On an open training machine, mains power goes from an inlet to a 24 V supply. Learners work beside it, so one cover must hold the inlet and shut in the mains wiring. 100 a year.

Datum: on the base, below the middle of the inlet's seat; x inwards, y to the rear, z up.

- Inlet: body 47 x 27 mm and 26 mm deep, centred at z = 18, with M3 screws at y = ±30.
- Base: slots for M4 nuts at y = ±50.
- Supply: side face at x = 44, rear face at y = 22. The rear is vented up to z = 73. Mains terminals at x = 67, 75 and 83, z = 81.5, entered from the rear.
- Two earth terminals: wire entries at x = 34.3 and 39.5, z = 21.5, facing the cover from y = -29.
- A wiring duct stands at y = 30, from x = 16 on.
- Three 2 mm cores run to the supply, which gets warm.
- Plugging in pushes with about 60 N.

The cores must climb beside the supply and turn over its vents in the 8 mm before the duct. That is a closed, bent passage, which folded sheet won't give and 100 a year won't pay a mould for. It is printed in one piece with 2 mm walls, in a flame-retardant PA12 rated UL 94 V-1 or better at 2 mm. Plain PA12 won't do: once lit it burns on, and here it would lie round live joints. A print shop's usual PA12 is the plain one, so the order names the rating.

A box 43.5 long and 36 high takes the inlet. Its face is 7 thick, for threaded inserts 4 long. Two feet reach the slots at ±50. The plug's push, 60 N at 18 up, tips it with only 1.1 N m.

From the box a flat chimney rises, 12.5 wide and 7.2 deep, with a 3.2 passage for the cores side by side. It bends at 45° and runs on from z = 74 to 89, so the vents stay open but for part of one at the corner. Its mouth lies against the terminals.

Two 3.2 holes let the earth wires out. Loose powder leaves by the inlet's window and the mouth.

The model, in CadQuery:

```python
"""Mains hood. A box round the inlet's terminals, and a flat chimney whose mouth lies on the supply's terminal strip."""

import math
import cadquery as cq

BOTH = (-1, 1)
CLEARANCE = {3: 3.4, 4: 4.5, 5: 5.5, 8: 9}
SLOT_PITCH = 25
DIN_Y = 125
DIN_H = 7.5
SUPPLY_X = 105
SUPPLY_W = 54
SUPPLY_YS = (-48, 72)
TERMINAL_PITCH = 5.2
TERMINAL_ENTRY = 14
HOOD_X, HOOD_Y, HOOD_YS, HOOD_H, HOOD_WALL, HOOD_FACE_T, HOOD_FOOT_T, HOOD_FOOT_W = 34, 175, (-27, 29.5), 36, 2, 7, 3, 15
CHIMNEY_W, CHIMNEY_KNEE, CHIMNEY_TOP, CHIMNEY_HEAD = 12.5, 69, 89, 15
INLET_W = 47
INLET_H = 27
INLET_HOLE = 30
INSERT_D = 4
INSERT_L = 4


def block(x0, x1, y0, y1, z0, z1):
    return cq.Workplane("XY", origin=(x0, y0, z0)).box(x1 - x0, y1 - y0, z1 - z0, centered=False)


HOOD_L = SUPPLY_X - SUPPLY_W / 2 - 0.5 - HOOD_X
CHIMNEY_Y, CHIMNEY_END = DIN_Y + SUPPLY_YS[1] + 0.3 - HOOD_Y, SUPPLY_X + 18 - HOOD_X
EARTH_TERMINAL_XS = [HOOD_X + HOOD_L - HOOD_WALL - 2 - k * TERMINAL_PITCH for k in (1, 0)]
HOOD_BOLTS = [(HOOD_FOOT_W / 2, side * 2 * SLOT_PITCH) for side in BOTH]
INSERT_HOLES = [(side * INLET_HOLE, HOOD_H / 2) for side in BOTH]
EARTH_PORTS = [(x - HOOD_X, DIN_H + TERMINAL_ENTRY) for x in EARTH_TERMINAL_XS]

(front, rear), wall, foot = HOOD_YS, HOOD_WALL, HOOD_BOLTS[1][1] + HOOD_FOOT_W / 2


def chimney(inset):
    """Up beside the supply's vents, and over them to its mains terminals."""
    left, right, top, low = HOOD_L - CHIMNEY_W + inset, HOOD_L - inset, CHIMNEY_TOP - inset, CHIMNEY_TOP - CHIMNEY_HEAD + inset
    outer_knee = CHIMNEY_KNEE - inset * math.tan(math.radians(22.5))
    inner_knee = outer_knee - (right - left) * math.tan(math.radians(22.5))
    # (x, z, radius)
    outline = [
        (left, inset, 0), (right, inset, 0), (right, inner_knee, 4), (right + low - inner_knee, low, 4),
        (CHIMNEY_END - inset, low, 1), (CHIMNEY_END - inset, top, 1), (left + top - outer_knee, top, 8), (left, outer_knee, 8),
    ]
    body = (
        cq.Workplane("XZ", origin=(0, rear - inset, 0))
        .polyline([(x, z) for x, z, r in outline])
        .close()
        .extrude(rear - CHIMNEY_Y - 2 * inset)
    )
    for x, z, r in outline:
        if r:
            corner = cq.selectors.NearestToPointSelector((x, (rear + CHIMNEY_Y) / 2, z))
            body = body.edges("|Y").edges(corner).fillet(r)
    return body


# Printed in flame-retardant PA12, UL 94 V-1 or better at the wall's 2 mm, as it lies round live joints
hood = (
    block(0, HOOD_L, front, rear, 0, HOOD_H)
    .union(block(0, HOOD_FACE_T, -INLET_HOLE - 5, INLET_HOLE + 5, 0, HOOD_H))
    .union(block(0, HOOD_FOOT_W, -foot, foot, 0, HOOD_FOOT_T).edges("|Z").fillet(3))
    .union(chimney(0))
    .cut(block(HOOD_FACE_T, HOOD_L - wall, front + wall, rear - wall, wall, HOOD_H - wall))
    .cut(chimney(wall))
    .cut(block(0, HOOD_FACE_T, -INLET_W / 2 - 0.3, INLET_W / 2 + 0.3, (HOOD_H - INLET_H) / 2 - 0.3, (HOOD_H + INLET_H) / 2 + 0.3))
    .cut(block(CHIMNEY_END - 27, CHIMNEY_END - wall - 1, CHIMNEY_Y, CHIMNEY_Y + wall, CHIMNEY_TOP - CHIMNEY_HEAD + wall + 1, CHIMNEY_TOP - wall - 0.5))
    .cut(cq.Workplane("XY").pushPoints(HOOD_BOLTS).circle(CLEARANCE[4] / 2).extrude(HOOD_FOOT_T))
    .cut(cq.Workplane("YZ").pushPoints(INSERT_HOLES).circle(INSERT_D / 2).extrude(INSERT_L + 1))
    .cut(cq.Workplane("XZ", origin=(0, front, 0)).pushPoints(EARTH_PORTS).circle(3.2 / 2).extrude(-HOOD_WALL))
)

result = hood
```
